A film carriage climbs a mast on four sliding blocks, two in each of two aluminium rails. Each block sits on a steel peg.

- Rail groove: 30 mm wide and 22 mm deep, anodised, upright.
- Peg: 16.06 mm across, reaching 20 mm into the block, on the groove's centre line. Behind the block a steel washer, 26 mm across, lies on the peg's shoulder.
- Between groove floor and block 0.8 mm must stay free, as the mast is welded and not quite parallel.
- Load: up to 400 N against one side of the groove, and up to 500 N against its floor, once the free 0.8 mm is used up.
- Speed: 5 m/min, up and down all day, no grease, since it would soil the film.
- At the ends of travel the block meets a 20 mm rubber buffer, centred in the groove.
- 800 a year.

Running dry on anodised aluminium calls for a plastic with low friction, and acetal also machines to close sizes. At 800 a year, milling from bar is cheaper than paying for a mould.

The block is 29.6 mm wide, so it has 0.2 mm of play on each side of the groove. It is 60 mm long. Even if only 54 x 20 mm of its side bears, 400 N gives 0.37 MPa. The end face, about 1,400 mm² without hole and chamfer, takes 500 N at 0.36 MPa. At 5 m/min that is a light duty for dry acetal.

Its depth is 22 mm. With 0.8 mm free at the groove's floor, it stands out of the groove by the same amount and still bears over nearly the whole depth.

The hole is reamed to 16 mm and goes right through. The peg is 0.06 mm larger, so it holds by a light press and needs no screw. The 500 N from the groove's floor pushes the block against the washer, so the press need not carry it. 6.8 mm of plastic remains beside the hole. Rounded corners and a 1 mm chamfer lead the block into the rail.

The model, in CadQuery:

```python
"""Slider, laid flat: the rail runs along y, the peg enters from below at z = 0, and the groove's floor lies above."""

import cadquery as cq

RAIL_GROOVE = 30
SLIDER_H = 60
SLIDER_D = 22
SLIDER_PLAY = 0.2
PEG_D = 16

half = RAIL_GROOVE / 2 - SLIDER_PLAY
slider = (
    cq.Workplane("XY")
    .box(2 * half, SLIDER_H, SLIDER_D, centered=(True, True, False))
    .edges("|Z")
    .fillet(3)
    .faces(">Z")
    .edges()
    .chamfer(1)
    .faces(">Z")
    .workplane(origin=(0, 0, SLIDER_D))
    .hole(PEG_D)
)

result = slider
```
